- Joins the oil tank of a crane-hung grapple to the motor room above it, and ties six tine stations together.
- Datum: drum axis and the ring's underside; stations every 60° from 0°.
- Tank wall below: radius 365 to 375 mm. Motor room wall above: 367 to 375 mm.
- Ears at each station: below, 77.5 to 97.5 mm either side of its middle, out to radius 458; above, 17 to 42 mm, out to 452.
- A tank lid and gasket of radius 310 are lowered through the middle.
- Three pipe brackets stand on top between radius 331 and 362, with M8 screws at radius 352 and 94.6°, 214.6° and 334.6°. An M8 earth screw sits at radius 352, 300°.
- Worst load: about 90 kN outward at every station at once.
- Keep within radius 500. Wet, corrosive air.
- 12 a year.

The ring has to catch two walls and 24 ears, and hold the stations against being pulled outward. A flat plate does all of that, so it is laser cut from 20 mm S355 and welded in.

The outer radius is 460 mm, just beyond the lower ears' corners at 458, so each ear has plate over its full end. The inner radius is 325. That lets the 310 mm gasket pass with 15 mm to spare, and leaves a ledge inside the wall on which the brackets stand from 331 outward.

The section is therefore 135 × 20 mm. Under 90 kN a station it carries 78 kN of hoop pull, 29 MPa, and about 3.1 kN m of bending, 52 MPa. Some 80 MPa together is modest for S355.

The four M8 holes are drilled and tapped after welding, so they don't move with the weld's shrinkage. The plate gives them 20 mm of thread.

CAD program (CadQuery, mm):

```python
"""Waist ring."""

import math
import cadquery as cq


def polar(r, angle, centre=(0, 0)):
    return (centre[0] + r * math.cos(math.radians(angle)), centre[1] + r * math.sin(math.radians(angle)))


RING_T = 20
FLANGE_R = 460
LEDGE_R, EARTH_AT = 325, (352, 300)  # the waist ring reaches inside the drum, and takes the earth screw
COMBS = (90, 210, 330)
COMB_SCREW = (351, 28)
COMB_HOLES = [polar(COMB_SCREW[1], a + 90, polar(COMB_SCREW[0], a)) for a in COMBS]

result = (
    cq.Workplane("XY")
    .circle(FLANGE_R)
    .circle(LEDGE_R)
    .pushPoints(COMB_HOLES + [polar(*EARTH_AT)])
    .circle(8 / 2)
    .extrude(RING_T)
)
```
